- Joins a drone's leg strut to the skid it lands on.
- Datum: the skid's axis, 20 mm above the floor. The skid is a carbon tube, 18 mm outside and 15 mm inside, and runs on past both sides.
- The strut stands square to it: carbon tube, 20 mm outside, its end 16 mm from the datum. An M3 bolt crosses it 38 mm from the datum, square to the skid. The tube is plugged there.
- Either tube may be up to 0.08 mm under size.
- Landing puts 210 N upward on the skid, 150 mm along from the strut. The skid is most stressed right here and must not be weakened.
- Neither tube may slip or rattle; both must be replaceable.
- Grass, dust and knocks. 800 a year.

The skid carries 210 N x 150 mm = 31.5 N m at this joint, about 106 MPa, so it gets no bolt hole. The tee pinches it instead. It is milled from 6061-T6, slit and anodised.

Each tube has its own 1.5 mm slit. The skid's goes through one side of the ring, level with the axis, between two ears 5 mm thick and 8 mm long. An M3 x 12 screw draws them together; its thread is in the lower ear. The cup's slit runs from the rim down to the strut's seat, 16 mm above the axis, and the strut's own cross bolt closes it, on flats 22.2 mm apart. The skid's bore is 18.02 mm and the strut's 20.1 mm.

One slit for both tubes, from the rim down to the skid, would not hold a skid at the bottom of its tolerance. Its two halves would swing about the ring's underside, 10.5 mm below the skid's axis, so the cup's rim, 44 mm above the axis, would close 54.5 / 10.5 = 5.2 times as far as the skid's bore. A skid 0.08 mm under size has 0.10 mm of play, which would take 0.52 mm at the rim; even in a 20.2 mm bore the strut leaves only 0.20 to 0.28 mm. It would stop the slit first, and the skid could stay loose.

With two slits neither tube stops the other. The smallest skid closes its slit by 3.14 x 0.10 = 0.31 mm, and the smallest strut closes the cup by 0.18 mm, both well within 1.5 mm. The cup is the stiffer: each half bends in 0.09 mm as a half tube fixed at the seat, 22 mm below the bolt, which takes 3 x 69,000 x 540 x 0.09 / 22³ = 0.94 kN. An M3 bolt of class 8.8 gives about 2 kN.

The body is 25 mm long, and its 12 mm radius keeps it 8 mm off the floor. The cup is 28 mm deep. Four blind holes, 3.5 mm across, lighten the shoulders.

The model, in CadQuery:

```python
"""Skid tee. The skid runs along x through the origin, the strut along +z. Each tube has its own slit, and the skid is gripped without a hole."""

import math

import cadquery as cq

CLEAR = {2: 2.4, 2.5: 2.9, 3: 3.4, 4: 4.3}  # clearance holes, ISO 273; M4 of the fine series
MOUTH = 0.5
CORNER_R = 3.3  # inside corners that an end mill leaves
SLIT_W = 1.5
SKID_D = 18
STRUT_D = 20
CUP_D, CUP_L, CUP_BOLT = 23, 28, 22  # the cup that takes a strut, and the height of its cross bolt
CUP_FLATS, CUP_FLATS_L = 22.2, 10  # seats for the cross bolt's head and nut
TEE_R, TEE_L, TEE_SEAT = 12, 25, 16
TEE_BORE, TEE_CUP_BORE = SKID_D + 0.02, STRUT_D + 0.1  # each has its own slit, so that neither tube keeps the other loose
TEE_EAR_T, TEE_EAR_L = 5, 8  # the ears above and below the skid's slit, which an M3 x 12 screw draws together
TEE_EARS_H = 2 * TEE_EAR_T + SLIT_W
TEE_POCKET, TEE_POCKET_D, TEE_POCKET_L = (8.5, 12), 3.5, 6.5  # lightening, in the shoulders of both faces


def strut_cup(bore):
    """The cup for a strut, from its seat up: the bore with its lead-in, the cross bolt's hole and flats along y, and the slit."""
    bolt = cq.Workplane("XZ", origin=(0, 0, CUP_BOLT)).circle(CLEAR[3] / 2).extrude(CUP_D, both=True)
    flats = (
        cq.Workplane("XY", origin=(0, 0, CUP_L - CUP_FLATS_L))
        .pushPoints([(0, j * (CUP_FLATS + CUP_D) / 2) for j in (1, -1)])
        .rect(CUP_D, CUP_D)
        .extrude(CUP_FLATS_L)
    )
    slit = cq.Workplane("XY").box(2 * TEE_L, SLIT_W, 2 * CUP_L, centered=(True, True, False))
    return (
        cq.Workplane("XY")
        .circle(CUP_D / 2)
        .circle(bore / 2)
        .extrude(CUP_L)
        .faces(">Z")
        .edges(cq.selectors.RadiusNthSelector(0))
        .chamfer(MOUTH)
        .cut(bolt)
        .cut(flats)
        .cut(slit)
    )


ear_root = math.sqrt(TEE_R**2 - (TEE_EARS_H / 2) ** 2)  # where the lower ear leaves the round

tee = (
    cq.Workplane("YZ", origin=(-TEE_L / 2, 0, 0))
    .moveTo(-TEE_R, 0)
    .lineTo(-TEE_R, TEE_SEAT)
    .lineTo(TEE_R, TEE_SEAT)
    .lineTo(TEE_R, TEE_EARS_H / 2)
    .lineTo(TEE_R + TEE_EAR_L, TEE_EARS_H / 2)
    .lineTo(TEE_R + TEE_EAR_L, -TEE_EARS_H / 2)
    .lineTo(ear_root, -TEE_EARS_H / 2)
    .threePointArc((0, -TEE_R), (-TEE_R, 0))
    .close()
    .moveTo(0, 0)
    .circle(TEE_BORE / 2)
    .extrude(TEE_L)
)
tee = tee.edges(cq.selectors.NearestToPointSelector((0, ear_root, -TEE_EARS_H / 2))).fillet(CORNER_R)  # the lower ear's root
tee = tee.edges("%CIRCLE").edges(cq.selectors.RadiusNthSelector(1)).chamfer(MOUTH)  # the bore's lead-ins

pockets = (
    cq.Workplane("YZ", origin=(TEE_L / 2, 0, 0))
    .pushPoints([(j * TEE_POCKET[0], TEE_POCKET[1]) for j in (1, -1)])
    .circle(TEE_POCKET_D / 2)
    .extrude(-TEE_POCKET_L)
)
tee = tee.cut(pockets).cut(pockets.mirror("YZ"))

tee = tee.union(strut_cup(TEE_CUP_BORE).translate((0, 0, TEE_SEAT)))  # the cup's slit ends at the seat
tee = tee.cut(cq.Workplane("XY").box(2 * TEE_L, 2 * TEE_R, SLIT_W, centered=(True, False, True)))  # the skid's slit, through one side

# threaded in the lower ear only
screw = cq.Workplane("XY", origin=(0, TEE_R + TEE_EAR_L / 2, 0))
tee = tee.cut(screw.circle(3 / 2).extrude(-TEE_EARS_H)).cut(screw.circle(CLEAR[3] / 2).extrude(TEE_EARS_H))

result = tee
```
